- Takes the four M6 screws that hold two door hinges on a front panel of 1.5 mm sheet steel. It lies behind the panel.
- The screws stand on one upright line. From the lowest, they are at 0, 58, 279 and 337 mm.
- The hinges' feet in front are 16 mm wide. Spacers under them are exchanged to set the door, with the cabinet closed and no access behind the panel.
- Screw ends reach 5.9 mm behind the panel's rear face, or 7.9 mm with the spacers left out.
- Each screw pulls with up to 180 N from the door's weight, besides its tightening.
- Free room: 17 mm to the right of the screw line, 10 mm to the left, 12 mm below the lowest screw, 60 mm above the highest, 17 mm in depth.
- Dry indoor air, slightly warm.
- One for each oven, 400 a year.

Thin sheet can't hold M6 threads, and loose nuts would fall or turn when a hinge is taken off from the front. One bar with all four threads solves both: while the other hinge's two screws are in, the bar stays up and its holes stay in line.

It is flat bar of 16 × 8 mm. The width matches the hinges' feet, so the sheet is clamped between faces of equal width and the pull is spread along it. The thickness gives the screw its full 5.9 mm of thread, and still covers the end at 7.9 mm when the spacers are out.

The length is 355 mm, 9 mm beyond the outer screws, which leaves 3 mm to the panel's lower flange.

Mild steel S235 taps easily and is strong enough for 180 N a screw. The bar is sawn from stock, drilled and tapped in a jig, which keeps the four holes on the panel's spacing, and then zinc plated.

CAD program (build123d, mm):

```python
"""Hinge nut bar."""

from build123d import *

M6 = (6, 1)
HINGE_Z = (49, 328)
BLOCK_W = 16
BLOCK_PITCH = 58
BLOCK_HOLES = [(0, k * BLOCK_PITCH / 2) for k in (-1, 1)]
HINGE_SCREW_Z = [z + up for z in HINGE_Z for _, up in BLOCK_HOLES]
NUT_BAR_T, NUT_BAR_END = 8, 9
UP = (Align.CENTER, Align.CENTER, Align.MIN)
CUT = Mode.SUBTRACT


def disc(d, z0, z1, at=((0, 0),), mode=Mode.ADD):
    with Locations(*[(x, y, z0) for x, y in at]):
        Cylinder(d / 2, z1 - z0, align=UP, mode=mode)


def bore(d, z0, z1, at=((0, 0),)):
    disc(d, z0, z1, at, CUT)


def block(w, h, z0, z1, at=((0, 0),), mode=Mode.ADD):
    with Locations(*[(x, y, z0) for x, y in at]):
        Box(w, h, z1 - z0, align=UP, mode=mode)


span = HINGE_SCREW_Z[-1] - HINGE_SCREW_Z[0]
with BuildPart() as bar:
    block(BLOCK_W, span + 2 * NUT_BAR_END, -NUT_BAR_T, 0, [(0, span / 2)])
    bore(M6[0], -NUT_BAR_T, 0, [(0, z - HINGE_SCREW_Z[0]) for z in HINGE_SCREW_Z])

result = bar.part
```
